We need 1,500 forearm tubes a year for a robot arm: each carries the wrist and a 150 kg load, rolls 300° either way, and lets the motor cables through its middle. Along its axis, in mm forward of the elbow, it sits in taper bearings of 140 bore (x −117 to −85) and 150 bore (x 190 to 228), set by an M135 × 2 nut behind the rear one; a gear wheel with a 130 register and twelve M10 screws on 110 closes on its tail at x −152, a seal runs on a 185 bore sleeve at x 233 to 253, and the next forearm length meets it at x 700 with a 140 spigot, twelve M12 screws on 200 and an 8 mm pin at the bottom of that circle. The elbow drive can bend it with 11 kN m; a fitter must be able to reach the cables ahead of the seal, and they pass a 76 mm bore sleeve in the gear wheel. To set the roll's zero, a gauge joins a 6 mm hole in the tube's right side, at x 262, to one in the elbow housing at x 238, and a pointer on the housing meets a second hole on top of the tube, at x 264.

Bending peaks at the front bearing, where the tube must stay slim enough for a 150 mm bore. An 18 mm wall there gives a section modulus of 221 cm³, so 11 kN m makes 50 MPa before the notch. The shoulder has a ground R2 fillet to ease that notch.

- **Casting:** ductile iron from a split pattern with one long core, as the bore widens and narrows along its length. Both ends are then turned and the seats ground.
- **Bore:** 86 mm at the tail leaves metal for the M10 threads, and is wider than the sleeve's 76 mm bore.
- **Hand holes:** two, about 164 × 69 mm, ahead of the collar, for guiding the cables.
- **Wall:** about 16 mm beside those holes and 10.5 mm beyond them, so that the collar's riser can feed past the holes.
- **Front end:** a 226 mm flange with a 7 mm deep recess centres the next length, and a pin hole clocks it.

CAD program (FreeCAD, mm):

```python
"""Forearm tube."""

import math
import FreeCAD as App
import Part
from FreeCAD import Vector

STOCK = 4  # machining stock on castings
CORE_PRINT = 70  # the length of a casting's core prints
PRESS = 0.02  # interference of a small press fit; large ones have twice that
LEAD, BREAK = 1, 0.5  # lead-in chamfer; chamfer of a cut edge that a hand meets
PITCH = {10: 1.5, 12: 1.75}
TAP_DRILL = {10: 8.5, 12: 10.2}
X, Y, Z = Vector(1, 0, 0), Vector(0, 1, 0), Vector(0, 0, 1)


def polar(radius, angle):
    return radius * math.cos(math.radians(angle)), radius * math.sin(math.radians(angle))


def ring(circle, count, first=0):
    return [polar(circle / 2, first + 360 * k / count) for k in range(count)]


def contour(corners):
    """A face through corners (radius, level) or (radius, level, fillet radius)."""
    points = [Vector(c[1], c[0], 0) for c in corners]
    bends = []
    for k, (corner, p) in enumerate(zip(corners, points)):
        if len(corner) == 2:
            bends.append([p])
            continue
        r = corner[2]
        back = (points[k - 1] - p).normalize()
        ahead = (points[(k + 1) % len(points)] - p).normalize()
        half = back.getAngle(ahead) / 2
        inward = (back + ahead).normalize()
        reach = r / math.tan(half)
        bends.append([p + back * reach, p + inward * (r / math.sin(half) - r), p + ahead * reach])
    edges = []
    for bend, following in zip(bends, bends[1:] + bends[:1]):
        if len(bend) == 3:
            edges.append(Part.Arc(*bend).toShape())
        edges.append(Part.LineSegment(bend[-1], following[0]).toShape())
    return Part.Face(Part.Wire(edges))


def turned(profile, seam=0):
    """Revolves corners (radius, level) about the X axis."""
    return contour(profile).rotated(Vector(0, 0, 0), X, seam).revolve(Vector(0, 0, 0), X, 360)


def tapped(d, depth):
    drill, deep = TAP_DRILL[d], depth + 2 * PITCH[d]
    return turned([(0, 0.5), (d / 2, 0.5), (d / 2, -depth), (drill / 2, -depth), (drill / 2, -deep),
                   (0, -deep - drill / 2 * math.tan(math.radians(20)))])


def reamed(d, depth):
    drill, deep = d - 0.15, depth + 1
    return turned([(0, 0.5), (d / 2, 0.5), (d / 2, -deep), (0, -deep - drill / 2 * math.tan(math.radians(20)))])


def placed(tool, mouth, out):
    """Puts a hole's tool at its mouth, with its shank pointing out of the part."""
    return tool.transformed(App.Placement(mouth, App.Rotation(X, out)).toMatrix())


GEAR_WALL = 28


def zero_mark(mouth, out):
    """A reamed hole that shows the axis's zero: it then stands in line with a hole across the joint, and both take the calibration gauge, or it stands under a pointer."""
    return placed(reamed(6, 7), mouth, out)


NOSE = 250
MOTOR_4_SEAT = -115
ROLL_FLOOR = MOTOR_4_SEAT - GEAR_WALL
FRONT_BEARING = 190
TUBE_TAIL = ROLL_FLOOR - 9
TUBE_END = 700
TUBE_FLANGE = 226
SPIGOT = 140
TUBE_FLANGE_SCREWS = ring(200, 12, 15)
ROLL_WHEEL_SCREWS = ring(110, 12)
NUT_THREAD, TAIL, TAIL_PLAY, WEAR_SLEEVE, SHOULDER_FILLET = 135, 130, 0.02, 185, 2
TUBE_DOWEL = polar(100, -90)
TUBE_JOURNALS = [(TAIL / 2 - 1, TUBE_TAIL), ((TAIL - TAIL_PLAY) / 2, TUBE_TAIL + 1), ((TAIL - TAIL_PLAY) / 2, -143), (NUT_THREAD / 2, -140.5), (NUT_THREAD / 2, -109), (69, -109), (70 + PRESS, -108), (70 + PRESS, -80),
                 (71, -79), (71, 184), (75 + PRESS, 188), (75 + PRESS, FRONT_BEARING + 38, SHOULDER_FILLET), (91, FRONT_BEARING + 38), (WEAR_SLEEVE / 2 + PRESS, FRONT_BEARING + 42), (WEAR_SLEEVE / 2 + PRESS, NOSE + 3)]
TUBE_CUTS = [placed(tapped(10, 25), Vector(TUBE_TAIL, y, z), -X) for y, z in ROLL_WHEEL_SCREWS]
TUBE_CUTS += [placed(tapped(12, 36), Vector(TUBE_END, y, z), X) for y, z in TUBE_FLANGE_SCREWS]
TUBE_CUTS += [placed(reamed(8, 12), Vector(TUBE_END, *TUBE_DOWEL), X),
              zero_mark(Vector(NOSE + 12, -118, 0), -Y), zero_mark(Vector(NOSE + 14, 0, 118), Z)]


def register(level, way):
    """The turned recess for a forearm spigot, from its mouth to the cored bore."""
    return [(SPIGOT / 2 + LEAD, level), (SPIGOT / 2, level - way * LEAD), (SPIGOT / 2, level - way * 7), (52, level - way * 7)]


def core_print(r, level, way):
    """The end of a round core that stands out of its casting."""
    return [(r, level + way * CORE_PRINT), (0, level + way * (CORE_PRINT + r / 3))][::way]


def forearm_tube_pattern():
    tail, end = TUBE_TAIL - STOCK, TUBE_END + STOCK
    return turned([(0, tail), (74, tail), (75, 178), (79, 184), (79, 224), (99, 224), (99, NOSE - 1), (118, NOSE - 1), (118, 272, 8), (103, 292, 40), (95, 440, 400),
                   (87, 620, 100), (90, 668, 12), (TUBE_FLANGE / 2, 674, 4), (TUBE_FLANGE / 2, end), (0, end)], seam=-70)


def forearm_tube_core():
    """It stays narrow until it is under the collar: the front journal and its shoulder carry the whole forearm, on an 18 mm wall."""
    # The wall stays thick past the hand holes, so that the collar feeds what lies beyond them
    return turned([*core_print(43, TUBE_TAIL, -1), (43, -124, 12), (60, -108, 12), (61, 130, 100), (57, 170, 100), (57, 244, 30), (85, 298, 25), (79, 450, 100), (82, 495, 100), (76, 640, 40), (60, 676, 10),
                   *core_print(60, TUBE_END, 1)], seam=-70)


def slot(y, r):
    """The outline of the hand holes at one level."""
    return Part.Wire([
        Part.LineSegment(Vector(345, y, 16 - r), Vector(440, y, 16 - r)).toShape(),
        Part.Arc(Vector(440, y, 16 - r), Vector(440 + r, y, 16), Vector(440, y, 16 + r)).toShape(),
        Part.LineSegment(Vector(440, y, 16 + r), Vector(345, y, 16 + r)).toShape(),
        Part.Arc(Vector(345, y, 16 + r), Vector(345 - r, y, 16), Vector(345, y, 16 - r)).toShape(),
    ])


hand_holes = Part.makeLoft([slot(y, r) for y, r in ((-116, 34), (0, 38), (116, 34))], True, True)

tube = forearm_tube_pattern().cut(forearm_tube_core()).cut(hand_holes)
tube = tube.cut(turned([(0, TUBE_TAIL - 10), (0, TUBE_TAIL), *TUBE_JOURNALS, (130, NOSE + 3), (130, TUBE_TAIL - 10)]))
# The flange's face, with its broken rim and its register
rim = TUBE_FLANGE / 2
tube = tube.cut(turned([(52, TUBE_END + 10), (rim + 1, TUBE_END + 10), (rim + 1, TUBE_END - BREAK - 1), (rim - BREAK, TUBE_END), *register(TUBE_END, 1)]))
tube = tube.cut(TUBE_CUTS)

result = tube
Part.show(result)
```
